Two identical side pieces hold the 200 mm front wheel of a tow tractor. Please design that piece; we need 160 a year.

Take the wheel's axle as datum.
- The fork's crown is a flat steel plate, 70 mm long fore and aft. Its underside is 103.5 mm above the axle, and the cheek is joined to it permanently.
- The wheel, its bearings and spacers form a stack 84 mm wide that is clamped between the two cheeks. The spacers are 28 mm in diameter.
- The axle is threaded M10 at each end, and a bolt with a 16 mm hexagon goes in from outside.
- The floor is 100 mm below.

The pair carries 1,600 N upward and 800 N sideways at the floor. The wheel runs through water and plant waste, and must come out with a spanner.

Sideways force decides the thickness. Each cheek takes 400 N at the axle, and as a plain cantilever it sees 400 × 103.5 = 41 N·m at the crown. A 64 mm wide, 6.35 mm thick plate has a modulus of 430 mm³ there, so the bending stress is 96 MPa. The force acts 100 mm below the axle, and this tilt of 800 × 100 = 80 N·m reaches the cheeks, whose middles are 90.35 mm apart, as 885 N up in one and down in the other. With 800 N of the upward load, the worse cheek carries 1,685 N on 406 mm², which adds 4 MPa. That makes 100 MPa, well inside S235.

The moment fades toward the axle, and so does the width: 64 mm for the top 24 mm, then tapering to 40 mm at the lower end. That end is 22 mm below the axle, with 16 mm corner radii. It still backs the whole 28 mm spacer and keeps 78 mm of floor clearance.

The 64 mm top is 3 mm short of the crown at each end, which leaves room to run the weld round. A plain 11 mm hole passes the M10 bolt. The flat blank is laser-cut and tumbled, needs no bend, and fits either side.

CAD program (CadQuery, mm):

```python
"""Fork cheek. About the wheel's axle, y up."""

import cadquery as cq

T_HEAVY = 6.35
T_CROWN = 9.53
CLEAR = {3: 3.4, 4: 4.5, 5: 5.5, 6: 6.6, 8: 9, 10: 11}
FRONT_D = 200
FORK_TOP = 213
FORK_L = 70

FORK_DROP = FORK_TOP - FRONT_D / 2

top, half = FORK_DROP - T_CROWN, FORK_L / 2 - 3
cheek = (
    cq.Workplane("XY")
    .polyline([(-half, top), (-half, top - 24), (-20, -22), (20, -22), (half, top - 24), (half, top)])
    .close()
    .extrude(T_HEAVY)
    .edges("|Z")
    .edges("<Y")
    .fillet(16)
    .faces(">Z")
    .workplane(origin=(0, 0, 0))
    .hole(CLEAR[10])
)

result = cheek
```
